We need two rims a year for the driven wheels of a 2 kg indoor rover. Each carries a bought rubber tyre, 65 mm across and 26 mm wide. Its beads sit on a 49 mm diameter and need 22 mm between the lips that hold them.

The rim is driven by a hub with a hexagon 12 mm across flats and 5.5 mm long. Take the tyre's mid-plane as datum, outward positive: the hub's end face lies at +1.5 mm. An M4 screw with an 8 mm head enters that face from outside and holds the wheel on.

The motor stalls at 0.35 N m, and the floor pushes up with 10 N. The rim should be open enough to see through, and it has to survive being pulled off and refitted.

Lips on both sides, a hexagon socket and dished spokes leave no good face to print on, so for two pieces I sinter them in PA12, which needs no support.

The barrel runs from 46 mm inside to the 49 mm seat, with 52 mm lips, 1.5 mm wide, on a 25 mm width. The socket is 12.4 mm across flats and 5 mm deep. The hub's hexagon is longer than that, so its end face seats against the 3 mm web and the screw clamps web on brass. An 18 mm boss leaves about 1.8 mm of wall at the hexagon's corners, and a 9.5 mm recess takes the screw head.

Ten spokes taper from about 3 mm wide at the boss to 1.8 mm at the barrel, and they are deepest at the boss. At stall each carries 0.35 / 0.023 / 10 = 1.5 N, under 2 MPa at its root.

The model, in FreeCAD:

```python
"""Rim. Ten dished spokes in a barrel; +z is outward."""

import math
import FreeCAD as App
import Part
from FreeCAD import Vector

M4_CLEAR = 4.5
HUB_X = 115.5
HUB_L = 18
HUB_AF = 12
WHEEL_X = 132
RIM_D, RIM_W, RIM_SEAT_D, RIM_BORE, RIM_LIP = 52, 25, 49, 46, 1.5
SPOKES, SPOKE_ROOT, SPOKE_TIP, SPOKE_DEPTH, SPOKE_DISH, SPOKE_BLEND = 10, 3.4, 1.8, 4.5, 2, 0.8
RIM_STEP_D, RIM_STEP_Z = 43.5, (5.5, 8.5)  # the ledge inside the barrel
RIM_BOSS_D, RIM_NOSE_D, RIM_RECESS_D, RIM_WEB, RIM_SOCKET, RIM_PLAY, RIM_LEAD_IN = 18, 13, 9.5, 3, 5, 0.4, 1.2


def rod(diameter, z):
    """Upright cylinders between two heights."""
    return Part.makeCylinder(diameter / 2, z[1] - z[0], Vector(0, 0, z[0]))


def prism(points, z):
    outline = [Vector(x, y, z[0]) for x, y in points]
    return Part.Face(Part.makePolygon(outline + outline[:1])).extrude(Vector(0, 0, z[1] - z[0]))


def hexagon(across_flats, z):
    radius = across_flats / 2 / math.cos(math.pi / 6)
    return prism([(radius * math.cos(i * math.pi / 3), radius * math.sin(i * math.pi / 3)) for i in range(6)], z)


def turned(profile):
    """A body of revolution about z through (radius, z) points."""
    section = [Vector(r, 0, z) for r, z in profile]
    return Part.Face(Part.makePolygon(section + section[:1])).revolve(Vector(0, 0, 0), Vector(0, 0, 1), 360)


face, seat, bore, lip = RIM_W / 2, RIM_SEAT_D / 2, RIM_BORE / 2, RIM_D / 2
floor = HUB_X + HUB_L - WHEEL_X
top, nose = face - 1, face - 1 - SPOKE_DISH

spoke = prism([(4, -SPOKE_ROOT / 2), (bore + 1, -SPOKE_TIP / 2), (bore + 1, SPOKE_TIP / 2), (4, SPOKE_ROOT / 2)], (0, face))
spokes = [spoke.rotated(Vector(0, 0, 0), Vector(0, 0, 1), i * 360 / SPOKES) for i in range(SPOKES)]
star = rod(RIM_BOSS_D - 1, (0, face)).multiFuse(spokes).removeSplitter()
# upright edges where the spokes meet the hub
roots = [e for e in star.Edges
         if abs(e.CenterOfMass.z - face / 2) < 0.01 and math.hypot(e.CenterOfMass.x, e.CenterOfMass.y) < RIM_BOSS_D / 2]
star = star.makeFillet(SPOKE_BLEND, roots)

dish = turned([(0, floor), (RIM_BOSS_D / 2, floor), (seat, top - SPOKE_DEPTH), (seat, top), (bore - 3, top), (RIM_NOSE_D / 2, nose), (0, nose)])
barrel = turned([(bore, -face + 0.5), (bore + 0.5, -face), (lip, -face), (lip, RIM_LIP - face), (seat, RIM_LIP - face), (seat, face - RIM_LIP),
                 (lip, face - RIM_LIP), (lip, face - 0.5), (lip - 0.5, face), (seat, face), (seat - 0.5, top + 0.2), (bore, top + 0.2)])
ledge = turned([(bore, RIM_STEP_Z[0] - 1), (bore, RIM_STEP_Z[1]), (RIM_STEP_D / 2, RIM_STEP_Z[1]), (RIM_STEP_D / 2, RIM_STEP_Z[0])])

rim = star.common(dish)
rim = rim.fuse(barrel).removeSplitter()
rim = rim.fuse(ledge).removeSplitter()
rim = rim.fuse(rod(RIM_BOSS_D, (floor - RIM_SOCKET, floor + RIM_WEB))).removeSplitter()
rim = rim.fuse(rod(RIM_NOSE_D - 0.5, (floor, nose + 1))).removeSplitter()
rim = rim.cut(rod(RIM_RECESS_D, (floor + RIM_WEB, face)))
rim = rim.cut(rod(M4_CLEAR, (floor, face)))
rim = rim.cut(hexagon(HUB_AF + RIM_PLAY, (floor - RIM_SOCKET, floor)))  # 12 mm wheel hexagon
rim = rim.cut(Part.makeCone(HUB_AF / 2 + RIM_LEAD_IN, HUB_AF / 2, RIM_LEAD_IN, Vector(0, 0, floor - RIM_SOCKET)))

result = rim.removeSplitter()
Part.show(result)
```
